This piece hooks into one flange's back groove and is drawn by an M10 nut toward a sliding jaw on the other flange. All sizes are from the bolt's axis, with x = 0 at the hooked groove's floor, plus toward the nut, and y toward the pipe.

- Flange: rim at y 7.5; groove y 10 to 15; back face at x −2.
- Sliding jaw: channel 14.5 wide with a round floor of radius 7.25, ending at x −9. Its block is 10.5 long with an 11 bore, countersunk to 12 at the channel end. At work the block starts at x 23.9; fully open, at x 33 or more.
- Washer 1.25 thick, bore 10.5; nut 10 high, wholly on the thread when open.

The pull is 7.5 kN at the groove. The channel's floor and the bore take the tilt, with 2.95 kN each. The bolt must not turn. Cleanroom air, no coatings. We need 50,000 a year, with little machining.

An off-centre pull of 7.5 kN bends the hook, the shank and the stem's root. The bolt is investment cast in uncoated 304 with the hook in its final shape; only the stem is turned and threaded.

- **Hook:** 7 thick, with a 1.3 rib behind the lip. At the throat, 7,500 N × 4.4 mm / 149 mm³ = 222 MPa. The 3.8 lip leaves the rib 0.5 clear of the flange.
- **Pad:** it rests on the rim at y 7.5 and sets the 3.6 thick lip over the groove.
- **Shank:** 14 wide; its flat sides stop rotation and its round back bears on the channel.
- **Neck:** 10.8 in the 11 bore, to keep the thread off it. It is 10.2 long, so it can't reach the washer when shut. Its root sees about 280 MPa, over 304's 205, so the skin yields at first full load; lasting spread must be tested.
- **Stem:** 44 long, which lets the jaws open to 38. A centre hole supports it in the lathe.

The part in build123d (millimetres):

```python
"""Hook bolt. Origin on the bolt's axis in the shoulder, which is at x = 16.7 in the brief."""

from build123d import *

THREAD_D = 10
EDGE_R, LIP_R = 0.8, 0.4  # cast and polished edges; tighter round the lip's land
GROOVE_REACH = 7.5
RIM_Y = 7.5  # the hook's pad rests on the flange's rim
GROOVE_PLAY, LIP_T, LIP_L = 0.5, 3.6, 2.5
TIP_Y = RIM_Y + GROOVE_REACH - GROOVE_PLAY  # the lip drops into the flange's groove
LIP_Y = TIP_Y - LIP_T
CHANNEL_W = 14.5
BORE_D = 11
SHANK_W = CHANNEL_W - 0.5  # slides as cast; its flat sides keep the bolt from turning
SHANK_L, SHANK_Y = 27.5, 6
HOOK_T, HOOK_LIP, HOOK_R = 7, 3.8, 5
RIB_ANGLE = 35  # flanks of the rib that thickens the hook's throat
PAD_L, RAMP_L = 3.5, 2
STEM_L, TIP_CHAMFER = 44, 1
NECK_D, NECK_L, NECK_TAPER = BORE_D - 0.2, 10.2, 0.7  # bears in the bore and keeps the thread off it
ROOT_R = 0.5
CENTRE_D, CENTRE_MOUTH, CENTRE_DEPTH, CENTRE_ANGLE = 2, 4.25, 4, 60  # DIN 332 A centre hole


def corners(part):
    """The edges at which two faces meet at an angle."""
    faces = part.faces()

    def angle(edge):
        normals = [face.normal_at(edge @ 0.5) for face in faces if edge in face.edges()]
        return normals[0].get_angle(normals[-1])

    return part.edges().filter_by(lambda edge: angle(edge) > 5)


def land(part):
    """The lip's face that bears on the groove's floor."""
    return part.faces().filter_by(Plane.YZ).sort_by(Axis.Y)[-1]


half, jaw_x = SHANK_W / 2, HOOK_T - SHANK_L
lip_x, pad_x = jaw_x + HOOK_LIP, jaw_x + PAD_L
with BuildPart() as bolt:
    # Side: shoulder, shank, ramp, rim pad, lip, round-backed hook
    with BuildSketch() as side:
        Polygon((0, -SHANK_W), (0, SHANK_Y), (pad_x + RAMP_L, SHANK_Y), (pad_x, RIM_Y),
                (jaw_x, RIM_Y), (jaw_x, LIP_Y), (lip_x, LIP_Y), (lip_x, TIP_Y),
                (-SHANK_L, TIP_Y), (-SHANK_L, -SHANK_W), align=None)
        fillet(side.vertices().group_by(Axis.X)[0].sort_by(Axis.Y)[-1], HOOK_R)
    extrude(amount=SHANK_W, both=True)
    # End: flat sides and a half-round back, whose heel bears on the channel's floor
    with BuildSketch(Plane.YZ):
        Circle(half)
        Rectangle(2 * TIP_Y, SHANK_W, align=(Align.MIN, Align.CENTER))
    extrude(amount=-SHANK_L, mode=Mode.INTERSECT)
    # Rib in the throat, from pad to lip
    with BuildSketch(Plane.ZX.offset(RIM_Y)), Locations((0, jaw_x)):
        Trapezoid(SHANK_W, HOOK_LIP - LIP_L, RIB_ANGLE, align=(Align.CENTER, Align.MIN))
    extrude(amount=LIP_Y - RIM_Y)
    # Cast edges; those of the turned shoulder are only broken by tumbling
    shoulder = bolt.faces().sort_by(Axis.X)[-1]
    fillet(corners(bolt.part) - land(bolt.part).edges() - shoulder.edges(), EDGE_R)
    fillet(land(bolt.part).edges(), LIP_R)
    # Stem: plain neck, taper, thread, centre hole
    with BuildSketch():
        Polygon((0, 0), (STEM_L, 0), (STEM_L, THREAD_D / 2), (NECK_L + NECK_TAPER, THREAD_D / 2),
                (NECK_L, NECK_D / 2), (0, NECK_D / 2), align=None)
    revolve(axis=Axis.X)
    root, *_, tip = bolt.edges(Select.LAST).filter_by(GeomType.CIRCLE).sort_by(Axis.X)
    fillet(root, ROOT_R)
    chamfer(tip, TIP_CHAMFER)
    with Locations(Plane.YZ.offset(STEM_L)):
        CounterSinkHole(CENTRE_D / 2, CENTRE_MOUTH / 2, CENTRE_DEPTH, CENTRE_ANGLE)

result = bolt.part
```
